This piece guides the rear end of a telescopic pole's 12 mm tube inside a 14 mm bore, takes the push of its spring, and gives a lock something to hold against 1.43 kN of inward load. With the lock's flat 4 mm key as zero, the key reaches to 4.5 mm from the axis when locked, rides on the 12 mm tube until then, and must be lifted by the piston as it arrives, for which its rear edge has a 20° lead-in 1.2 mm high; the outward stop lies 12 mm ahead, the tube's end sits 5 mm ahead and has a plain pilot, 11.4 mm across and 1.5 mm long, and then an M12 × 0.5 thread, and the spring (11.6 mm inside, 20 mm long when solid) starts 10 mm behind. The inward stop is a shoulder 135 mm behind, where the stroke must end after 95 mm, the stage should be slowed to about 1 m/s, and 24 are needed a year.

Phosphor bronze slides dry in the titanium bore and is strong enough for the key. The key bears on about 18 mm² of the groove's wall, so 1.43 kN gives roughly 79 MPa.

The land is 13.92 mm across. Its groove is 4.85 mm wide for the 4 mm key, so the key drops despite tolerances. On arrival the front edge, 6.46 mm from the axis, runs under the key's lead-in, which spans about 6 to 7.2 mm while the key rides on the tube; a shallow chamfer then lifts the key the last 0.5 mm on to the land.

A 10.8 mm tail, 30 mm long, runs inside the spring. It meets the shoulder after 95 mm and leaves the spring 30 mm of length, clear of its 20 mm solid length. The tail's end is closed, so air must leak past the land, which brakes the stage; the speed has to be tested. A 5 mm blind bore saves weight. Land, groove and M12 × 0.5 socket are turned in one chucking to stay concentric.

The model, in FreeCAD:

```python
"""Inner piston."""

import math
import FreeCAD as App
import Part
from FreeCAD import Vector

DRILL_POINT = 0.3  # times d
EDGE = 0.3
LEAD = 0.5
RUN = 0.08  # play of a sliding seat
MIDDLE_D = 16
INNER_D = 12
POLE_WALL = 1
LOCK_BACK = 26
MOUTH_H = 14
PISTON_REAR, PISTON_SEAT, GROOVE_REAR, GROOVE_FRONT = 10, 5, 2.5, 2.35  # from the lock, which gives 0.4 under load
INNER_BORE = 5
PISTON_FLOOR = 4
PISTON_TAIL = 30
PISTON_TAIL_D = 10.8
FINE = 0.5
SOCKET_THREAD = 6
LOCK_REACH = 3.5


def broken(corners):
    """The points of a closed outline; a third number chamfers that corner."""
    points = []
    for before, (a, b, *size), after in zip(corners[-1:] + corners[:-1], corners, corners[1:] + corners[:1]):
        for other in (before, after) if size else ():
            share = size[0] / math.dist((a, b), other[:2])
            points.append((a + (other[0] - a) * share, b + (other[1] - b) * share))
        if not size:
            points.append((a, b))
    return points


def half_section(corners):
    """The face of a turned piece, from (radius, height) corners."""
    points = [Vector(r, 0, z) for r, z in broken(corners)]
    return Part.Face(Part.makePolygon(points + points[:1]))


PISTON_FRONT = LOCK_BACK - MOUTH_H


def piston_section(d, runner, bore, tail=0):
    """Piston on the rear end of a tube, about the groove for the lock key; its front edge runs under the key's lead-in, and its chamfer lifts the key on to the land."""
    land, groove, socket, floor = d / 2 - POLE_WALL - RUN / 2, d / 2 - LOCK_REACH - 0.05, (runner - FINE) / 2, PISTON_FLOOR - PISTON_REAR - tail
    rear = [(0, -PISTON_REAR - tail)] + ([(PISTON_TAIL_D / 2, -PISTON_REAR - tail, EDGE), (PISTON_TAIL_D / 2, -PISTON_REAR)] if tail else [])
    return [*rear, (land, -PISTON_REAR, EDGE), (land, -GROOVE_REAR), (groove, -GROOVE_REAR), (groove, GROOVE_FRONT), (land, GROOVE_FRONT),
            (land, PISTON_FRONT - 1.5), (land - LEAD, PISTON_FRONT), (socket, PISTON_FRONT), (socket, PISTON_SEAT), (bore / 2, PISTON_SEAT),
            (bore / 2, floor), (0, floor - DRILL_POINT * bore)]


section = piston_section(MIDDLE_D, INNER_D, INNER_BORE, PISTON_TAIL)
runner = INNER_D

piece = half_section(section).revolve(Vector(0, 0, 0), Vector(0, 0, 1), 360)
piece = piece.cut(Part.makeCylinder(runner / 2, SOCKET_THREAD, Vector(0, 0, PISTON_FRONT - SOCKET_THREAD)))

result = piece
Part.show(result)
```
